The robot needs a plate for its type, serial number and electrical ratings, legible for the life of the machine. It goes on the painted side wall of the cast base, which is flat there and has four M3 threaded holes at the corners of a 70 × 62 mm rectangle, 70 along the floor. From the middle of that pattern, the wall ends 46 mm toward the rear; there is ample room in the other directions. The screws have button heads 5.7 mm across. The plate carries no load but gets welding dust, wiping and the odd knock. We need 600 a year.

With no load to carry, the plate only has to stay flat, legible and free of rust. Bare 5052 aluminium sheet does that without paint, and 1.2 mm is stiff enough between four screws.

It is 84 × 74 mm. That puts the holes 7 and 6 mm from the edges, so the 5.7 mm heads sit wholly on the plate, and it stops 4 mm short of the wall's rear end. The holes are 3.4 mm, which gives M3 screws some play against the drilled pattern. The corners are rounded to 2 mm so that they do not catch a cloth or a sleeve.

The laser cuts outline and holes in one pass, with no tool to pay for, and deburring follows.

A blank plate would tell nobody anything, and print would wear off under dust and wiping. So after deburring, and before the plate is fitted, a rotary engraver cuts the robot's type, serial number and ratings into its face, in characters 3 mm high and 0.2 mm deep, which wiping does not take off; 1 mm of sheet stays under them. Between the upper and the lower screw heads there are 62 − 5.7 = 56.3 mm, and nine lines 6 mm apart take 8 × 6 + 3 = 51 mm. The serial number differs on every plate, so the program draws the blank that all of them share, and the text goes to the engraver as a list with the order, one entry for each robot.

The part in CadQuery (millimetres):

```python
"""Rating plate: the blank that all robots share. Each robot's own text is engraved in its upper face, 0.2 deep, after deburring."""

import cadquery as cq

CLEAR = {3: 3.4, 4: 4.5, 5: 5.5, 6: 6.6, 8: 9, 10: 11, 12: 13.5}
THIN = 1.21
LABEL = (84, 74)

LABEL_SCREWS = (LABEL[0] - 14, LABEL[1] - 12)

result = (
    cq.Workplane("XY")
    .rect(*LABEL)
    .extrude(THIN)
    .edges("|Z")
    .fillet(2)
    .faces(">Z")
    .workplane()
    .rarray(*LABEL_SCREWS, 2, 2)
    .hole(CLEAR[3])
)
```
